Needed: the fixed pivot for a pawl on the back of a clock's front plate.

- The pawl is 1.52 mm thick, has a 2.9 mm hole, and must swing freely with 0.2 to 0.4 mm of end play.
- It pushes sideways on the pivot with up to 100 N whenever the mainspring is fully wound.
- The plate is 1.52 mm brass, with a 2.03 mm hole for the pivot. On its front, no more than 1 mm may stand out.
- A ratchet of 6.9 mm tip radius turns beside the pawl, with its axis 9.4 mm from the pivot's. The part must clear the teeth.
- It is never taken off, and must not loosen over years of weekly winding.
- Heated rooms, a trace of oil.
- Quantity: 1,000 a year.

A headed stud, riveted into the plate, holds the pawl without a screw that could work loose. I turn it from a soft cold-heading steel, which spreads without cracking.

The journal is 2.7 mm thick and 1.82 mm long, so the pawl has 0.3 mm of end play. The head is 4.2 mm across and 0.9 mm thick. It overlaps the pawl's hole by 0.65 mm and clears the ratchet's teeth by 9.4 - 2.1 - 6.9 = 0.4 mm.

A 2.06 mm shank goes through the plate, and a 0.5 mm lip is spread to 2.6 mm in front. The load acts about 0.9 mm from the plate. On the shank alone, 100 x 0.9 / 0.86 mm³ gives about 105 MPa, which soft steel bears, and the journal's shoulder helps.

The part in OpenSCAD (millimetres):

```openscad
// Click stud.

$fn = 96;

TIGHT = 0.03;
// height of a lip that is staked over a wheel or plate, and what it adds to the diameter
STAKE = 0.5;
SPREAD = 0.6;
PLATE_T = 1.52;
SEAT_D = 2;
CLICK_PIVOT = 2.7;

HEAD_D = 4.2;
HEAD_T = 0.9;
CHAMFER = 0.2;

module stud() {
    head_r = HEAD_D / 2;
    pivot_r = CLICK_PIVOT / 2;
    seat_r = SEAT_D / 2 + TIGHT;
    lip_r = (SEAT_D + SPREAD) / 2;

    pivot_z = HEAD_T;
    seat_z = pivot_z + PLATE_T + 0.3;
    lip_z = seat_z + PLATE_T;
    top_z = lip_z + STAKE;

    translate([0, 0, -PLATE_T - 1.2])
        rotate_extrude()
            polygon([
                [0, 0],
                [head_r - CHAMFER, 0],
                [head_r, CHAMFER],
                [head_r, pivot_z],
                [pivot_r, pivot_z],
                [pivot_r, seat_z],
                [seat_r, seat_z],
                [seat_r, lip_z],
                [lip_r, lip_z],
                [lip_r, top_z - CHAMFER],
                [lip_r - CHAMFER, top_z],
                [0, top_z]
            ]);
}

stud();
```
